A label head hangs on four parallel guide rods and is raised or lowered 100 mm by a screw in their middle. Design the rod; 40 a year.

Heights are from the upper face of the head's foot plate, on which the rod stands. The foot plate is 12 mm thick and has a 6.6 mm hole on the rod's axis. The top plate, 135 to 163 mm up, has a reamed 12 mm hole and an M5 set screw from the side. Between them the rod slides through a fixed PTFE-lined bush, 12.03 mm in bore and 35 mm long. The bush stands at 0 to 35 mm with the head up, and at 100 to 135 mm with it down.

The head's pad pushes with 290 N, 200 mm off the centre of the four rods. The head must not rattle, and nobody will oil it.

The rod guides, and also takes the tilt of an off-centre push. The moment is 290 x 0.2 = 58 N m, or 14.5 N m for each of four rods. In a 12 mm rod that is 14,500 / 170 = 85 MPa, which 303 stainless carries.

Ground bar of 11.97 mm comes with the finish that a PTFE lining wants. It leaves 0.06 mm in the bush and 0.03 mm in the top plate. Stainless needs no plating, which would change those fits, and 303 machines easily.

The bar is only faced to 163 mm, chamfered 0.5 mm at both ends so that it enters bush and plate without scraping, and tapped. The length brings it level with the top plate.

An M6 thread, 15 mm deep, takes a screw from below the foot. The 6.6 mm hole there lets the rod find its line in the bush before it is tightened.

The model, in CadQuery:

```python
"""Setting rod."""

import math
import cadquery as cq

SETTING = 100
TOP_PLATE = (65, 28)
GUIDE_BAR_Z = (1582, 1617)
ROD_SEAT = 12
ROD_D = ROD_SEAT - 0.03
TOP_PLATE_Z = GUIDE_BAR_Z[1] + SETTING
PITCH = {3: 0.5, 4: 0.7, 5: 0.8, 6: 1, 8: 1.25, 10: 1.5, 12: 1.75, 20: 2.5}
TAP_DRILL = {3: 2.5, 4: 3.3, 5: 4.2, 6: 5, 8: 6.8, 10: 8.5, 12: 10.2}
POINT = math.tan(math.radians(31))  # a 118 degree drill point, per mm of radius


def tapped(d, depth):
    """Blind threads, drilled three pitches deeper."""
    r = TAP_DRILL[d] / 2
    drilled = depth + math.ceil(3 * PITCH[d])
    return (
        cq.Workplane("XZ")
        .polyline([(0, 0), (d / 2, 0), (d / 2, depth), (r, depth), (r, drilled), (0, drilled + POINT * r)])
        .close()
        .revolve(360, (0, 0, 0), (0, 1, 0))
    )


def chamfered_bar(d, length, c=0.5):
    return cq.Workplane("XY").circle(d / 2).extrude(length).faces("<Z or >Z").edges().chamfer(c)


TOP_PLATE_TOP = TOP_PLATE_Z + TOP_PLATE[1]

result = chamfered_bar(ROD_D, TOP_PLATE_TOP - GUIDE_BAR_Z[0]).cut(tapped(6, 15))
```
